Five clips carry each shelf of a clean-room cabinet on slotted uprights, and an operator moves them by hand, without tools, to change the shelf's height. From an upright's face and a slot's lower edge, the slots are 20 mm wide and 6.5 mm high, repeat every 25 mm, and are cut in 1.2 mm sheet with 19.6 mm free behind it; at the sides the shelf rests on its end wall, 2 to 3.2 mm from the face, in a notch 28 mm wide, and at the rear on a lip from 2.8 to 14.8 mm. A full shelf weighs 981 N, and its centre lies 199 mm behind the front pair of clips, 236 mm before the other pair at the sides and 289 mm before the rear clip, so they can't share it evenly: if it rests on the front pair and the rear clip alone, the rear one carries 981 N x 199 / 488 = 400 N; the clips rub on bare steel, are wiped with isopropanol, and are needed at 10,000 a year, enough to pay for a small press tool.

At 10,000 a year a progressive die pays, so the clip is one bent strip of 2 mm stainless 304, with no coating to rub off.

Its tongue is 19 mm wide and turns down 4.1 mm. With the strip's thickness that makes 6.1 mm, so it goes straight into the 6.5 mm slot and then drops behind the lower edge, where the shelf's weight keeps it. The seat reaches 24 mm out, and its flat part ends beyond the shelf's rear lip.

From there the strip curves down and back to a heel, 28 mm below the slot's edge, which presses on the upright and stops the clip from tipping. At 26 mm wide, the heel can't slip into a slot, and the clip still fits the shelf's notch with 1 mm each side.

The rear clip is stressed most: 400 N x 8.8 mm / 17.3 mm³ = 203 MPa. Annealed 304 yields at about 210 MPa, which leaves no margin, so the strip must be ordered cold-worked, with a yield strength of at least 350 MPa. A proof load has to confirm it.

The part in OpenSCAD (millimetres):

```openscad
// Shelf clip. Its tongue hooks over a slot's lower edge; its shoulders and curved heel are wider than the slot.

$fn = 96;

WALL = 1.2;
CLIP_W = 26;
CLIP_TONGUE = 19;
CLIP_T = 2;
CLIP_REACH = 24;
CLIP_DROP = 28;
CLIP_HOOK = 4.1;
CLIP_PLAY = 0.3;

function unit(v) = v / norm(v);

// One face of the sheet, at depth d from the corners, with an arc at each bend.
function face(corners, t, radii, d) =
    let (n = len(corners), steps = $fn / 4)
    [
        corners[0] + d * unit(corners[2] - corners[1]),
        for (k = [1 : n - 2])
            let (
                u = unit(corners[k - 1] - corners[k]),
                v = unit(corners[k + 1] - corners[k]),
                centre = corners[k] + (u + v) * (radii[k - 1] + t),
                r = radii[k - 1] + t - d
            )
            for (i = [0 : steps])
                let (a = 90 * i / steps)
                centre - r * (v * cos(a) + u * sin(a)),
        corners[n - 1] + d * unit(corners[n - 3] - corners[n - 2])
    ];

// A bent strip, centred on the YZ plane. The sheet lies left of the corners,
// which all turn left by 90 degrees; radii are the inside ones.
module folded(corners, t, length, radii) {
    right = face(corners, t, radii, 0);
    left = face(corners, t, radii, t);
    rotate([90, 0, 90])
        linear_extrude(height = length, center = true)
            polygon(concat(right, [for (i = [len(left) - 1 : -1 : 0]) left[i]]));
}

back = CLIP_PLAY - WALL - 2 * CLIP_T;
corners = [
    [0, -CLIP_DROP],
    [CLIP_REACH, -CLIP_DROP],
    [CLIP_REACH, CLIP_T],
    [back, CLIP_T],
    [back, -CLIP_HOOK]
];

difference() {
    folded(corners, CLIP_T, CLIP_W, radii = [16, CLIP_T, CLIP_T]);

    // shoulders, either side of the tongue
    for (x = [-CLIP_W / 2, CLIP_W / 2])
        translate([x, back, 0])
            cube([CLIP_W - CLIP_TONGUE, 2 * (CLIP_PLAY - back), CLIP_DROP], center = true);
}
```
